In a quarter-turn valve for a vacuum line of 10 mm bore, the ball floats between two sprung PTFE seats, each shaped to a 16.5 mm sphere and touching it on a ring from 10.5 to 12.3 mm across. A stem above turns it through a tongue 2.9 mm wide and 8.5 mm long, which ends 6 mm above the ball's centre and lies square to the bore. The valve must seal with the vacuum on either side and be fully shut before its 90° stop, and no air may stay trapped round the ball while it is open.

The seats fix the 16.5 mm sphere; what is left to choose is how it opens, shuts and is driven. It is turned and drilled from brass bar, then polished and chrome-plated, since a rough ball would wear the PTFE.

The bore is 10 mm, like the line, and the ends are cut flat at 12.8 mm length. The opening in the sphere is then 10.4 mm across, which shuts against the 10.5 mm seats 11° before the stop.

The stem's slot is 3 mm wide and runs across the bore. With the valve shut it lies along the line, so the ball can slide on the tongue onto either seat. Its floor, 5.8 mm above the centre, clears the tongue by 0.2 mm. It leaves 0.8 mm of brass over the bore and 0.55 mm of unbroken sealing ring. A 2 mm hole joins slot and bore, so the space round the open ball is pumped out too.

CAD program (build123d, mm):

```python
"""Ball."""

from build123d import *

FLOW_D = 10
BALL_D, BALL_L, SLOT_W, SLOT_Z, VENT_D = 16.5, 12.8, 3, 5.8, 2  # shut 11 degrees before the stop
UP = (Align.CENTER, Align.CENTER, Align.MIN)

with BuildPart() as ball:
    Sphere(BALL_D / 2, rotation=(0, 90, 0))
    Box(BALL_L, 2 * BALL_D, 2 * BALL_D, mode=Mode.INTERSECT)
    with Locations(Plane.YZ):
        Hole(FLOW_D / 2)
    with Locations((0, 0, SLOT_Z)):  # across the bore, so that the shut ball floats onto either seat
        Box(SLOT_W, BALL_D, BALL_D, align=UP, mode=Mode.SUBTRACT)
    Cylinder(VENT_D / 2, BALL_D, align=UP, mode=Mode.SUBTRACT)  # lets the room round the open ball be pumped out

result = ball.part
```
